Owners pull a pool robot in by its cable. The cable is clamped just inside the robot's wall, so that a pull of 50 N does not reach the watertight gland behind. The upper half of the clamp exists; please design the lower half.

Datum: the cable's axis. The cable is 10 mm thick with a soft jacket. The upper half is 12 mm long and 34 mm wide. It has a half-round bed of 5 mm radius and flat feet, 2.5 mm thick, whose undersides lie level with the axis. Two 3.5 mm thread-forming screws, 13 mm long, come down through the feet, 12.5 mm to either side.

Below the axis 19 mm are free. The part is under chlorinated water for life, and is undone only when the motor unit is replaced. 20,000 a year.

Both halves meet at the cable's axis, and their beds are as wide as the cable, so they enclose it without squeezing. The grip has to come from this half. Two ribs across its bed, each 1.8 mm wide at the foot, stand 1.5 mm into the jacket. They press it locally and leave the rest of the cable round. Whether they hold 50 N is to be tested.

The saddle matches the upper half, 12 x 34 mm, with 2 mm of material round the bed and 2.5 mm feet. The feet close flat on each other, so the ribs' bite is set by the part and not by how hard the screws are driven.

The screws reach 10.5 mm below the axis. Bosses 7.5 mm across and 11.5 mm deep, with 2.8 mm pilots, take them, so no nuts are needed under water. All this fits the 19 mm below the axis. Acetal holds thread-forming screws well and does not rust, but free chlorine slowly attacks it. The copolymer stands this better than the homopolymer, so it is the grade to order. Whether its bosses hold their screws for life in pool water is to be tested. It is moulded between two plain halves: bed, ribs and pilots lie in the core.

The part in FreeCAD (millimetres):

```python
"""Cable saddle, drawn upside down: its Z points down from the cable's axis. Its X lies along the cable, into whose jacket its two ribs bite."""

import FreeCAD as App
import Part
from FreeCAD import Vector
from math import radians, sqrt, tan

WALL = 2.5
DRAFT = 1
FINE_DRAFT = 0.6
PILOT = 2.8
BOSS = 7.5
CABLE_D = 10
CLAMP_L = 12
CLAMP_W = 34
CLAMP_SCREW_Y = 12.5
CLAMP_BITE = 1.5


def oblong(length, width, z, r=0, at=(0, 0)):
    signs = ((1, -1), (1, 1), (-1, 1), (-1, -1))
    corners = [Vector(at[0] + i * length / 2, at[1] + j * width / 2, z) for i, j in signs]
    if not r:
        return Part.makePolygon(corners + corners[:1])
    arcs = []
    for (i, j), p in zip(signs, corners):
        c = p - Vector(i * r, j * r, 0)
        ends = [Vector(c.x, p.y, z), Vector(p.x, c.y, z)]
        if i * j > 0:
            ends.reverse()
        arcs.append((ends[0], c + Vector(i, j, 0) * (r / sqrt(2)), ends[1]))
    edges = []
    for k, arc in enumerate(arcs):
        edges.append(Part.LineSegment(arcs[k - 1][2], arc[0]).toShape())
        edges.append(Part.Arc(*arc).toShape())
    return Part.Wire(edges)


def prism(length, width, z0, z1, r=0, at=(0, 0), draft=DRAFT):
    """The outline at z0 drawn out to z1, narrowing by the draft."""
    by = abs(z1 - z0) * tan(radians(draft))
    start = oblong(length, width, z0, r, at)
    end = oblong(length - 2 * by, width - 2 * by, z1, r - by if r else 0, at)
    return Part.makeLoft([start, end], True, True)


def post(d, z0, z1, at=(0, 0), draft=FINE_DRAFT):
    """A round boss or hole, d across at z0, narrowing toward z1 by the draft."""
    h = z1 - z0
    return Part.makeCone(d / 2, d / 2 - h * tan(radians(draft)), h, Vector(at[0], at[1], z0))


def clamp_section(x):
    """Half of the cable clamp, across the cable."""
    inner = CABLE_D / 2
    outer = inner + 2
    side = CLAMP_W / 2
    foot = sqrt(outer**2 - WALL**2)
    right = Part.makePolygon([Vector(x, inner, 0), Vector(x, side, 0), Vector(x, side, WALL), Vector(x, foot, WALL)])
    top = Part.Arc(Vector(x, foot, WALL), Vector(x, 0, outer), Vector(x, -foot, WALL)).toShape()
    left = Part.makePolygon([Vector(x, -foot, WALL), Vector(x, -side, WALL), Vector(x, -side, 0), Vector(x, -inner, 0)])
    bore = Part.Arc(Vector(x, -inner, 0), Vector(x, 0, inner), Vector(x, inner, 0)).toShape()
    return Part.Face(Part.Wire(right.Edges + [top] + left.Edges + [bore]))


saddle = clamp_section(-CLAMP_L / 2).extrude(Vector(CLAMP_L, 0, 0))
ribs = [
    prism(2, CABLE_D - 2, CABLE_D / 2 + 0.5, CABLE_D / 2 - CLAMP_BITE, at=(x, 0), draft=10)
    for x in (CLAMP_L / 4, -CLAMP_L / 4)
]
saddle = saddle.multiFuse(ribs).removeSplitter()
saddle = saddle.common(prism(CLAMP_L, CLAMP_W, 0, CABLE_D, r=2))
for y in (-CLAMP_SCREW_Y, CLAMP_SCREW_Y):
    saddle = saddle.fuse(post(BOSS, WALL, 11.5, (0, y))).removeSplitter()
    saddle = saddle.cut(post(PILOT, 0, 11.5, (0, y)))

result = saddle.removeSplitter()
Part.show(result)
```
